The rear edge of a round aluminium hatch lies out of reach under a robot's tray, so no screw can hold it. A small piece fixed below the hatch is to hook under the deck there.

- Hatch 527 mm across, deck opening 533 mm, both 4 mm thick with their undersides level. The gap at the rear is 3 mm.
- A frame flange, level with those undersides, supports the hatch from 36.5 mm ahead of its rear edge.
- To come out, the hatch is tipped up about 2.5° at the front and drawn forward until this piece is free of the deck. It must not meet the flange before that.
- Upward pull at the rear: 100 N at most.
- It stays on the hatch for good, and is coated with it.
- 100 a year.

The way out sizes this piece. It is 32 long and lies 13.5 behind the hatch's edge, so it laps 10.5 under the deck at the middle. Its front end then stands 18 short of the frame's flange. Drawn forward 16, it is free of the deck and still 2 clear of the flange. A longer lap would use up that room.

It is 80 wide, which keeps the hatch from rocking sideways, yet the round edges of hatch and opening curve away by only 3 across it.

The material is 3 mm 5052, the hatch's own alloy, because it is welded on. A pull of 100 N acts about 8 from the hatch's edge: 800 N mm on a modulus of 120 mm³ is 7 MPa.

It is laser-cut. Corners of radius 8 slip under the deck without catching.

CAD program (CadQuery, mm):

```python
"""Hatch tongue."""

import cadquery as cq

TONGUE = (32, 80)
SHEET = 3

result = (
    cq.Workplane("XY")
    .box(*TONGUE, SHEET, centered=(True, True, False))
    .edges("|Z")
    .fillet(8)
)
```
